- Limits the stroke of a robot's vertical shaft: one near each end, 2,000 a year.
- Shaft: hardened, Ø20, with ball grooves, lightly greased. It must not be drilled or marked, and the collar's height is set at assembly.
- A rubber ring, Ø39 × 3 mm, lies against the collar's inner face and must be backed out to its rim.
- At the end of travel the upper collar dips 3 mm into a fixed ring of Ø45 bore.
- Load: 350 N along the shaft when the lift motor pushes against the stop.
- In view above the work, wiped clean often, and never repainted.

A set screw would mark the shaft, so the collar grips all round: it is slit on one side and closed by a clamp screw. It is turned from 303 stainless bar and passivated, which stands wiping without paint.

Ø40 backs the Ø39 rubber out to its rim and leaves 2.5 mm all round in the fixed ring. The 15 mm height gives a long grip and room for an M4 screw at mid-height.

The screw crosses the 1.5 mm slit 14.5 mm from the axis, which leaves about 2 mm of wall to the bore. Its head has a flat Ø10 seat, and the far side is tapped.

With 3,000 N in the screw and friction of 0.1 on a greased shaft, the two halves hold at least 2 × 0.1 × 3,000 = 600 N against 350 N. An impact at full speed could still shift it; that is to be tested. The edges of bore and rim have 0.5 mm chamfers, which leave a flat face out to Ø39.

The model, in CadQuery:

```python
"""Stop collar."""

import cadquery as cq

CLEAR = {2.5: 2.9, 3: 3.4, 4: 4.5, 5: 5.5, 6: 6.6, 8: 9}
LEAD_IN = 0.5
SHAFT_D = 20
COLLAR_D = 40
COLLAR_H = 15
COLLAR_SLIT = 1.5
COLLAR_SCREW_X = 14.5
COLLAR_SEAT = 6.5

collar = (
    cq.Workplane("XY")
    .circle(COLLAR_D / 2)
    .circle(SHAFT_D / 2)
    .extrude(COLLAR_H)
    .edges("%CIRCLE")
    .chamfer(LEAD_IN)
)
slit = cq.Workplane("XY").box(COLLAR_D, COLLAR_SLIT, COLLAR_H, centered=(False, True, False))

screw = cq.Workplane("XZ", origin=(COLLAR_SCREW_X, 0, COLLAR_H / 2))
thread = screw.circle(4 / 2).extrude(-COLLAR_D)
clearance = screw.circle(CLEAR[4] / 2).extrude(COLLAR_D)
seat = screw.workplane(offset=COLLAR_SEAT).circle(10 / 2).extrude(COLLAR_D - COLLAR_SEAT)

result = collar.cut(slit).cut(thread).cut(clearance).cut(seat)
```
